- Slows the coolant in a lathe's tank, so that fine chips settle before they reach the pump.
- The tank is welded from 3 mm steel sheet, 670 mm wide and 1,694 mm long inside. Heights count from its floor, lengths from its front wall.
- Coolant falls in through a screen over the first 450 mm. The pump stands at 1,540 mm and draws 45 l/min. The drain is in the rear wall.
- Two of these parts stand across the tank, at about 620 and 1,250 mm.
- The full tank stands 184 mm deep; the lids are at 188 mm.
- The pump must not run dry if chips clog a baffle, and every chamber must empty towards the drain.
- Water-based coolant, always wet.
- 2,400 a year, two for each machine.

Fines sink if the coolant near the floor stands still, so the lower part of the baffle is closed and the flow passes higher up. Thirty slots, 4 mm wide and 60 mm high, begin 52 mm above the floor. Below them the sludge collects.

Even if the level drops to the baffle's top and everything goes through the slots, 750,000 mm³/s over 30 × 4 × 60 = 7,200 mm² gives only about 0.1 m/s.

The top edge is at 127 mm, 57 mm under the full level. If the slots clog, coolant flows over it and the pump is still fed.

Both lower corners are cut off by 15 mm. Without these openings, everything below the slots would stay in the chamber ahead of the baffle when the tank is drained.

The baffle is a flat plate of 3 mm mild steel, cut by laser, so the slots cost no tooling. It fills the full 670 mm and is welded to floor and sides, where it also keeps the long sides from bulging. Powder coating follows.

CAD program (build123d, mm):

```python
"""Tank baffle. Fines settle before it; the coolant passes through its slots, and its open corners let the tank drain.
Heights here count from the shop floor: the tank's own floor lies at z = 23."""

from math import radians, sin, tan
from build123d import *

TANK_X = (1385, 2055)
TANK_Z = (20, 226)
TANK_SHEET = 3
WEIR = 150
X, Y, Z = Vector(1, 0, 0), Vector(0, 1, 0), Vector(0, 0, 1)
AXES = {"x": X, "y": Y, "z": Z}
ADD, CUT = Mode.ADD, Mode.SUBTRACT


def plane(axis, at):
    """Square to an axis; its two coordinates are the other axes in their order."""
    return {"x": Plane.YZ.offset(at), "y": Plane.XZ.offset(-at), "z": Plane.XY.offset(at)}[axis]


def outline(on, corners, r=0):
    """A closed sketch through corners (u, v) or (u, v, radius)."""
    spots, runs = [Vector(*c[:2]) for c in corners], []
    for k, here in enumerate(spots):
        radius = corners[k][2] if len(corners[k]) > 2 else r
        back, ahead = (spots[k - 1] - here).normalized(), (spots[(k + 1) % len(spots)] - here).normalized()
        half = radians(back.get_angle(ahead)) / 2
        runs.append([here + back * radius / tan(half), here + (back + ahead).normalized() * (radius / sin(half) - radius), here + ahead * radius / tan(half)] if radius else [here])
    with BuildSketch(on) as sketch:
        with BuildLine():
            for k, run in enumerate(runs):
                if (run[0] - runs[k - 1][-1]).length > 1e-6:
                    Line(runs[k - 1][-1], run[0])
                if len(run) == 3:
                    ThreePointArc(*run)
        make_face()
    return sketch.sketch


def prism(axis, span, corners, mode=ADD, r=0):
    extrude(outline(plane(axis, min(span)), corners, r), max(span) - min(span), dir=AXES[axis], mode=mode)


(left, right), floor = TANK_X, TANK_Z[0] + TANK_SHEET
with BuildPart() as part:
    prism("y", (0, TANK_SHEET), [(left + 15, floor), (right - 15, floor), (right, floor + 15), (right, WEIR), (left, WEIR), (left, floor + 15)])
    with Locations((sum(TANK_X) / 2, 0, WEIR - 45)), GridLocations(20, 1, 30, 1):
        Box(4, 3 * TANK_SHEET, 60, mode=CUT)

result = part.part
```
